- Small gear at the foot of a vertical shaft. It drives a crown gear on a horizontal wheel axle, in a small robot.
- Datum: lower end of the shaft, on its axis, in mm.
- Shaft: 2 across and knurled, with a shoulder at 4. The gear is pressed on from below.
- Turret's ceiling: 4.3 up.
- Crown gear: nylon, 18 teeth, module 1, on an axle 7.1 below the datum. Its teeth mesh from 1.7 to 3.2 up; their tips stand 5 from the shaft's axis and their roots 7.2. The ratio is 18:11.
- The crown gear floats by up to 0.25 along its axle, and the mesh must allow that.
- Torque 31 mN m with slipping tyres, 71 at stall; 242 rpm, greased.
- Needed: 50,000 a year.

The crown gear's teeth are only 1.5 mm long, so tooth strength decides. At stall the force is 71 / 5.5 = 13 N. At a tooth's tip that makes 6 x 13 x 2.2 / (1.5 x 1.57²) = 46 MPa at the root. Moulded acetal bears that for a short time, and it pairs well with nylon.

Eleven teeth of module 1 are few, so they are shifted out by 0.3, which thickens their roots. The tips come to 13.5 mm across and the roots to 9.1 mm. That leaves 0.45 mm to the crown gear's roots and tips, more than its float.

The gear is 4 mm wide, so it fills the seat up to the shoulder, stays 0.3 mm below the ceiling and overlaps the crown teeth at both ends. The bore is 1.98 mm. It stretches by 1% on the shaft, while the knurl carries the torque. Both mouths have a lead-in, so the gear can go on either way up.

CAD program (CadQuery, mm):

```python
"""Turret pinion."""

from math import acos, cos, degrees, pi, radians, sin, tan
import cadquery as cq

CROWN_MODULE, PRESSURE, SHIFT, BACKLASH = 1, radians(20), 0.3, 0.05
TURRET_PINION_TEETH = 11
PINION_W = 4
SHAFT_D = 2
PRESS = 0.02
PRESS_D = SHAFT_D - PRESS
polar = lambda r, angle: (r * cos(radians(angle)), r * sin(radians(angle)))


def turned(*outline):
    """A body of revolution about z, from its corners (radius, z)."""
    return cq.Workplane("XZ").polyline(outline).close().revolve(360, (0, 0, 0), (0, 1, 0))


def involute(angle):
    return tan(angle) - angle


def gear_outline(teeth, module):
    """Involute teeth, one of them on +x. The pinion is shifted out."""
    addendum = 0.95
    pitch = module * teeth / 2
    base, tip, root = pitch * cos(PRESSURE), pitch + module * (addendum + SHIFT), pitch - module * (1.25 - SHIFT)
    thickness = module * (pi / 2 + 2 * SHIFT * tan(PRESSURE)) - BACKLASH
    half = lambda r: degrees(thickness / (2 * pitch) + involute(PRESSURE) - involute(acos(min(base / r, 1))))
    flank = (2 * base + tip) / 3
    outline = cq.Workplane("XY").moveTo(*polar(root, -half(root)))
    for k in range(teeth):
        middle = 360 * k / teeth
        if k > 0:
            outline = outline.lineTo(*polar(root, middle - half(root)))
        outline = (
            outline.lineTo(*polar(base, middle - half(base)))
            .threePointArc(polar(flank, middle - half(flank)), polar(tip, middle - half(tip)))
            .lineTo(*polar(tip, middle + half(tip)))
            .threePointArc(polar(flank, middle + half(flank)), polar(base, middle + half(base)))
            .lineTo(*polar(root, middle + half(root)))
        )
    return outline.close()


def bore(d, bottom, top):
    """A bore with a lead-in at each end."""
    r = d / 2
    return turned((0, bottom), (r + 0.3, bottom), (r, bottom + 0.3), (r, top - 0.3), (r + 0.3, top), (0, top))


pinion = gear_outline(TURRET_PINION_TEETH, CROWN_MODULE).extrude(PINION_W).cut(bore(PRESS_D, 0, PINION_W))

result = pinion
```
